- Body of a frameless servo motor with a brake, used at a robot's waist and shoulder. 300 a year.
- Datum: front face, z = 0, and the motor's axis.
- Stator: 60 mm across, bonded, stack from z = 20 to 30. Its windings are 56.4 mm across and stand out 4.5 mm at each end.
- Front bearing 12 × 24 × 6 from z = 8.5 to 14.5; shaft seal 12 × 22 × 7 ahead of it.
- Rear shield: 61 mm pilot from z = 37 to 44, with three radial M2.5 threads at z = 40.5. A 56 mm brake follows it.
- At the shoulder the motor slides into a 66 mm bore and seats at z = 58, under twelve M4 screws on a 75 mm circle. There is room 85 mm across outside the seat.
- At the waist it hangs by its front face on four M4 screws on a 44 mm circle.
- Reaction torque up to 1.4 N·m; the stator's heat must get out.

The stator must run true to the front bearing, and its heat has to leave through this wall. I turn the housing from 6061-T6 bar, which conducts well, and cut both seats in one chucking.

The bore steps down toward the front, so bearing, stator and shield go in from the rear: 61 mm for the shield, 60.04 mm for the stator with its bond line, then 57.6 mm. That last step leaves a 1.2 mm ledge that sets the stack at z = 20, and clears the windings by 0.6 mm all round. About 3 mm of wall remains round the stator.

The front is solid to z = 14.5. It holds the bearing, a lip between bearing and seal, and four M4 threads 8.5 mm deep for the waist.

The shoulder needs a flange instead, 84 mm across and 3 mm thick, with twelve clearance holes. With both mountings on one piece, one housing serves both joints. Three countersunk radial holes take the shield's screws, so no head stands out in the 66 mm bore.

CAD program (FreeCAD, mm):

```python
"""Large housing."""

import math
import FreeCAD as App
import Part
from FreeCAD import Vector

Z = Vector(0, 0, 1)
PITCH = {2: 0.4, 2.5: 0.45, 3: 0.5, 4: 0.7, 5: 0.8, 6: 1}  # ISO metric coarse
CLEAR = {2: 2.4, 2.5: 2.9, 3: 3.4, 4: 4.5, 5: 5.5, 6: 6.6}  # ISO 273 medium
SINK = {2: 4.5, 2.5: 5.6, 3: 6.7}  # ISO 10642 heads
TIGHT = 0.01
SLIP = 0.04  # play of a pilot, off the shaft; also the bond line of stators and rotors
LEAD = 0.3  # lead-in chamfer


def polar(r, angle):
    return r * math.cos(math.radians(angle)), r * math.sin(math.radians(angle))


def circle_of(d, count, start=0):
    return [polar(d / 2, start + 360 * k / count) for k in range(count)]


def at_z(z, spots):
    return [Vector(x, y, z) for x, y in spots]


def drilled(d, points, out, depth, through=True, sink=0):
    """A row of like holes. points: their mouths; out: the way out of them; sink: a countersink's diameter."""
    return dict(d=d, points=points, out=out, depth=depth, through=through, sink=sink)


def passing(m, points, out, depth, sink=0):
    return drilled(CLEAR[m], points, out, depth, sink=sink)


def tapped(m, points, out, depth):
    return drilled(m, points, out, depth, through=False)


def pilot_drill(row):
    """Diameter and full depth of the drill that opens a row of tapped holes."""
    pitch = PITCH[row["d"]]
    return round(row["d"] - pitch, 2), row["depth"] + 2 * pitch


CUP_25 = dict(pcd=75, n=12)
STATOR_60 = dict(od=60)
LARGE = dict(od=66, stack_z=20, front_z=8.5, rear_z=37, lock_z=40.5)
LARGE_FLANGE_D = 84
LARGE_FLANGE_Z = 58
LARGE_END = 61
LOCK_ANGLES = (30, 150, 270)
LARGE_HOUSING = [
    (22, 0, 0.5),
    (LARGE["od"] - SLIP, 0, 1),
    (LARGE["od"] - SLIP, LARGE_FLANGE_Z),
    (LARGE_FLANGE_D, LARGE_FLANGE_Z, LEAD),
    (LARGE_FLANGE_D, LARGE_END, LEAD),
    (61, LARGE_END, 0.5),
    (61, LARGE["rear_z"]),
    (STATOR_60["od"] + SLIP, LARGE["rear_z"]),
    (STATOR_60["od"] + SLIP, LARGE["stack_z"]),
    (57.6, LARGE["stack_z"]),
    (57.6, 14.5),
    (24 - TIGHT, 14.5, LEAD),
    (24 - TIGHT, LARGE["front_z"]),
    (20, LARGE["front_z"]),
    (20, 7.3),
    (22, 7.3),
]
LARGE_PCD = 44
LARGE_FACE = circle_of(LARGE_PCD, 4, 45)


def radial(r, z, angle):
    return [Vector(*polar(r, angle), z)], Vector(*polar(1, angle), 0)


LARGE_HOUSING_HOLES = [
    *[passing(2.5, *radial(LARGE["od"] / 2 - 0.2, LARGE["lock_z"], a), 2.3, sink=SINK[2.5]) for a in LOCK_ANGLES],
    tapped(4, at_z(0, LARGE_FACE), -Z, 8.5),
    passing(4, at_z(LARGE_END, circle_of(CUP_25["pcd"], CUP_25["n"])), Z, 3),
]


def lathe_points(profile):
    """Points in the XZ plane round a profile of (diameter, z) or (diameter, z, chamfer) corners."""
    spots, points = [Vector(p[0] / 2, 0, p[1]) for p in profile], []
    for k, corner in enumerate(profile):
        if len(corner) > 2:
            for near in (spots[k - 1], spots[(k + 1) % len(spots)]):
                points.append(spots[k] + (near - spots[k]).normalize() * corner[2])
        else:
            points.append(spots[k])
    return points


def spun(profile):
    points = lathe_points(profile)
    face = Part.Face(Part.makePolygon(points + [points[0]]))
    return face.revolve(Vector(0, 0, 0), Z, 360)


def drill(shape, rows):
    """Threads are plain at the major diameter; a blind hole ends in its drill's point."""
    tools = []
    for row in rows:
        d, depth, sink = row["d"], row["depth"], row["sink"]
        mouth = [(sink + 2, 1), (d, (d - sink) / 2)] if sink else [(d, 1)]
        if row["through"]:
            end = [(d, -depth - 1), (0, -depth - 1)]
        else:
            core, deep = pilot_drill(row)
            end = [(d, -depth), (core, -depth), (core, -deep), (0, -deep - core / 2 * math.tan(math.radians(20)))]
        tool = spun([(0, 1), *mouth, *end])
        turned = App.Rotation(Z, row["out"])
        tools += [tool.transformed(App.Placement(p, turned).toMatrix()) for p in row["points"]]
    return shape.cut(tools)


profile = LARGE_HOUSING
holes = LARGE_HOUSING_HOLES

result = drill(spun(profile), holes)
Part.show(result)
```
